Spatter and dust must stay off the welding wire, so the spool needs a cover that the operator takes off by hand at each change, with the new wire already threaded. Heights are from the front of the flat back plate, 320 mm across.

The spool is 300 mm across and ends at 119 mm. A 70 mm nut on its hub ends at 129 mm. The fixed spindle in the middle ends at 131 mm, with an M8 thread for a hand knob; the cover may rest on it. The wire leaves sideways, in a band about 16 mm wide round the rim and 48 to 87 mm high, and must not rub.

It carries nothing but itself. 300 a year.

For a light drum of this size at 300 a year, an injection mould costs too much. Vacuum forming needs only a simple raised tool, so the cover is ABS, trimmed and drilled afterwards. Its wall is drawn as 2.2 mm throughout, but that is an average, and the sheet must start thicker. In a frame 400 mm square, 160,000 mm² of sheet is stretched to about 282,000 mm², so the wall takes 2.2 × 282 / 160 = 3.9 mm: order 4 mm sheet. The end stays thicker than the sides. The tool sets the inside, so the clearances hold.

The form needs 3° of draft. Starting from 322 mm at the rim, the inside still clears the spool's outer flange by 2.7 mm. The end's edge is rounded 6 mm, so the sheet isn't drawn over a sharp corner. The cover is 130 mm deep. Its end rests on the spindle, 2 mm clear of the hub's nut, and its rim stops 3 mm short of the back plate, so the knob clamps it on the spindle alone. The knob's hole is 9 mm.

The wire's slot is 48 mm wide and 96 mm high, and it runs out through the rim. The cover therefore lifts off over a threaded wire.

The part in CadQuery (millimetres):

```python
"""Spool cover."""

import math
import cadquery as cq

CLEAR = {3: 3.4, 4: 4.5, 5: 5.5, 6: 6.6, 8: 9, 10: 11, 12: 13.5, 16: 17.5, 20: 22}
HOOD_R = 161
HOOD_H = 130
HOOD_T = 2.2
HOOD_SLOT = (48, 96)  # for the wire, open to the rim

HOOD_DRAFT, HOOD_CORNER = 3, 6
HOOD_EXIT = 55
HOOD_NOTCH = (
    cq.Workplane("XY")
    .box(44, *HOOD_SLOT, centered=(True, True, False))
    .translate((HOOD_R - 4, 0, 0))
    .rotate((0, 0, 0), (0, 0, 1), HOOD_EXIT)
)


def hood_form(inset, skirt=0):
    """The spool cover's outer (inset 0) or inner shape, rim on z = 0."""
    lean = math.tan(math.radians(HOOD_DRAFT))
    radius, height = HOOD_R - inset, HOOD_H - inset
    return (
        cq.Workplane("XZ")
        .polyline([(0, -skirt), (radius + skirt * lean, -skirt), (radius - height * lean, height), (0, height)])
        .close()
        .revolve(360, (0, 0), (0, 1))
        .faces(">Z")
        .edges()
        .fillet(HOOD_CORNER - inset)
    )


cover = (
    hood_form(0)
    .cut(hood_form(HOOD_T, 1))
    .faces(">Z")
    .workplane(origin=(0, 0, 0))
    .hole(CLEAR[8], HOOD_T + 1)
    .cut(HOOD_NOTCH)
)

result = cover
```
